The nut that clamps a combat robot's saw blade is also the robot's front foot: it spins at 17,000 rpm, anticlockwise from above, while it slides on the arena floor under 0.4 N. Panel joints there step up to 0.5 mm. From the blade's underside, the floor lies 3.2 mm below. The motor's M5 x 0.8 left-hand stud ends 2.6 mm below, and its thread runs up to 3.8 mm above. The blade's bore is 10 mm. Above it the hub has a 6.8 mm counterbore that reaches 3.1 mm above the datum. Two drive pins stand out 0.5 mm below the blade, leaving a clear circle of 16.5 mm. The nut must hold through 300 N strikes on the blade and come off with a hand tool. Yearly need: five.

Only 2.6 mm of stud lies below the blade, about half a diameter and too little thread for a strike. A 6.6 mm collar therefore carries the thread 2.6 mm up through the blade into the hub, which doubles the engagement to 5.2 mm.

The body is a 13 mm hexagon. It fits a common spanner, is 15 mm over its corners and so clears the pins, and bears on the blade outside the 10 mm bore.

It is 3.2 mm high and ends in a 7 mm flat that runs into an 8 mm radius. At the hexagon's flats the dome has risen 0.58 mm, enough to ride over a 0.5 mm joint. With the left-hand thread, the floor's drag tightens the nut.

Stainless 303 resists the rubbing better than aluminium and turns easily from hexagon bar. Thread and clamping face are cut in one chucking, so the blade is clamped square.

CAD program (build123d, mm):

```python
"""Skid nut, drawn upside down: +z points down to the floor. z = 0 clamps the blade; the dome slides on the floor."""

import math
from build123d import *

DOWN = (Align.CENTER, Align.CENTER, Align.MAX)
DECK_Z = 28
PLATE_T = 2
PLATE_Z = DECK_Z - PLATE_T
BELL_H = 15
STUD_D = 5
BLADE_T = 0.8
HUB_H = 7
COLLAR_D = 6.6
COLLAR_L = 2.6
SKID_AF, SKID_TIP_D, SKID_DOME_R = 13, 7, 8  # left-hand thread, which the floor's drag tightens
HUB_Z = PLATE_Z - BELL_H
BLADE_Z = HUB_Z - HUB_H - BLADE_T
SKID_H = BLADE_Z


def skid_dome():
    """The dome as (r, z): from the flat tip out past the hexagon's corners."""
    r = SKID_AF / math.sqrt(3) + 0.5
    return (SKID_TIP_D / 2, SKID_H), (r, SKID_H - SKID_DOME_R + math.sqrt(SKID_DOME_R**2 - (r - SKID_TIP_D / 2) ** 2))


tip, rim = skid_dome()
with BuildPart() as nut:
    with BuildSketch(Plane.XZ):
        with BuildLine():
            Polyline(tip, (0, SKID_H), (0, 0), (rim[0], 0), rim)
            RadiusArc(tip, rim, SKID_DOME_R)
        make_face()
    revolve(axis=Axis.Z)
    with BuildSketch():
        RegularPolygon(SKID_AF / 2, 6, major_radius=False)
    extrude(amount=SKID_H, mode=Mode.INTERSECT)
    Cylinder(COLLAR_D / 2, COLLAR_L, align=DOWN)
    Hole(STUD_D / 2)

result = nut.part
```
